- Two of these connect a gas manifold above an instrument's deck to a crosshead below it, and guide both over 110 mm of vertical travel.
- Datum: the crosshead's top face, where the lower end stands. An M6 screw comes up through it on the axis and reaches 14.2 mm past the face.
- Manifold: a socket of 12 mm bore, 3 mm deep, its floor at 388 mm. An M6 screw comes down through it and reaches 13.5 mm past the floor.
- Two plain bushes, bore 12.04 mm once pressed in, at 115 to 130 mm and 161 to 176 mm with the manifold up.
- Pull: 1,960 N on each.
- Off-centre case: 400 N acting 49.5 mm from the plane of the two, shared between them.
- Solvent drips and vapour.
- Yearly need: 600.

This part is a tie and a guide at once. The bushes set the diameter: ground to 11.97 mm, it runs with 0.07 mm of play. Because the ground surface slides in drips and vapour, it is bare 316, passivated, with no coating to wear through.

Both ends are faced to 388 mm, chamfered by 0.5 mm and tapped M6, 16 mm deep, which takes either screw. The pull gives 23 MPa in the ring of metal round the thread, and 98 MPa on the screw's 20.1 mm². The screw is the weaker section, and still has ample reserve.

Off centre, each rod bends with 400 x 49.5 / 2 = 9,900 N mm, or about 63 MPa at its tapped end, against some 200 MPa yield. One diameter over the full length lets the rod be ground in one pass and slid in through the bushes.

The part in CadQuery (millimetres):

```python
"""Clamp rod."""

import cadquery as cq

DECK_T = 12
DECK_Z = 330
DECK_LOW = DECK_Z - DECK_T
ROD_D = 12
CLAMP_STROKE = 110
GASKET_Z = 528
GASKET = (138, 84, 2)
PORT_PLATE = (146, 104, 11)
LID_SOCKET = 3
PORT_Z = GASKET_Z + GASKET[2]
LID_Z = PORT_Z + PORT_PLATE[2]
CYLINDER_L = 49 + CLAMP_STROKE
PISTON_OUT = 8
CYLINDER_SEAT = 5
CYLINDER_Z = DECK_LOW + CYLINDER_SEAT
CROSSHEAD_Z = CYLINDER_Z - CYLINDER_L - PISTON_OUT
PITCH = {2.5: 0.45, 3: 0.5, 4: 0.7, 5: 0.8, 6: 1, 8: 1.25, 10: 1.5}
FIT = 0.03


def tapped(body, end, d, depth):
    """A blind thread, with the tap drill's room under it."""
    return body.faces(end).workplane().cboreHole(round(d - PITCH[d], 2), d, depth, depth + 2 * PITCH[d])


def tapped_rod(d, length, thread, depth, ends=2):
    """A rod along z with chamfered ends, tapped at the bottom or at both."""
    body = cq.Workplane("XY").circle(d / 2).extrude(length).faces("<Z or >Z").edges().chamfer(0.5)
    for end in ("<Z", ">Z")[:ends]:
        body = tapped(body, end, thread, depth)
    return body


rod = tapped_rod(ROD_D - FIT, LID_Z + LID_SOCKET - CROSSHEAD_Z, 6, 16)

result = rod
```
